In a pointer meter, a screw in the front housing sets the pointer's zero by turning the outer end of a hairspring. This part links the two. Origin: pointer axis, on the front face of the movement's frame; z toward the reader.

- Turns on an M2 screw along the axis. A spring washer, 4.6 mm across, presses it to the frame with 1.3 N.
- The frame's end is 4 mm wide in y.
- Hairspring: outer end soldered at y 3.9, z -3; the strip is 0.4 mm high.
- Zero screw: axis at y -7.3, with a 1.5 mm pin 1.2 mm off that axis, ending at z -1.
- Moves the pointer at least 3.5° each way. A second, equal hairspring has a fixed end, so the pointer follows by half.
- Carries the coil current of 1 mA from frame to spring.
- Needed: 200 a year.

The hairspring is soldered on and the current passes through, so the lever is brass C260. A flat 0.3 mm blank is laser-cut and gets one fold.

The hub is 4.8 mm across, which supports the spring washer, and its 2.2 mm hole runs on the M2 screw. On one side a 1.6 mm arm folds down past the frame's edge. Its inner face stands at y 3.9 and reaches below the strip at z -3, so the spring can be soldered flat against it.

On the other side a tail 3.8 mm wide ends in an open fork with a 1.8 mm slot. The pin travels between 6.1 and 8.5 mm from the axis, and the tail's 9.8 mm keeps it inside.

After 0.15 mm of play per side, the pin moves the lever 1.05 / 7.3 rad, about 8° each way, and so the pointer about 4°. The washer's friction holds the setting despite the play.

The model, in CadQuery:

```python
"""Zero lever.

The model's z 0 is the lever's front face, 0.3 mm in front of the frame's.
HAIR_Z and BRIDGE_OUT count from the middle of the movement.
"""

import math

import cadquery as cq

FOIL = 0.3
ZERO_DROP = 7.3
ZERO_PIN = 1.5
HAIR_Z = 8.8
HAIR_R = 3.9
BRIDGE_OUT = 11.8

arm = HAIR_R - FOIL
leg = BRIDGE_OUT - HAIR_Z
tail = ZERO_DROP + 2.5

lever = (
    cq.Workplane("XY")
    .circle(2.4)
    .extrude(-FOIL)
    .moveTo(0, arm / 2)
    .rect(1.6, arm)
    .extrude(-FOIL)
    .moveTo(0, -tail / 2)
    .rect(3.8, tail)
    .extrude(-FOIL)
    .moveTo(0, 0)
    .circle(1.1)
    .cutBlind(-FOIL)
    .moveTo(0, -ZERO_DROP - 1)
    .slot2D(7.6, ZERO_PIN + 0.3, 90)
    .cutBlind(-FOIL)
)

# Bend and its leg, folded down from the end of the arm
inner = FOIL
outer = inner + FOIL
c45 = math.sqrt(0.5)
flange = (
    cq.Workplane("YZ")
    .moveTo(arm, 0)
    .threePointArc((arm + outer * c45, outer * c45 - outer), (arm + outer, -outer))
    .lineTo(arm + outer, -outer - leg)
    .lineTo(arm + inner, -outer - leg)
    .lineTo(arm + inner, -outer)
    .threePointArc((arm + inner * c45, inner * c45 - outer), (arm, -FOIL))
    .close()
    .extrude(0.8, both=True)
)

result = lever.union(flange)
```
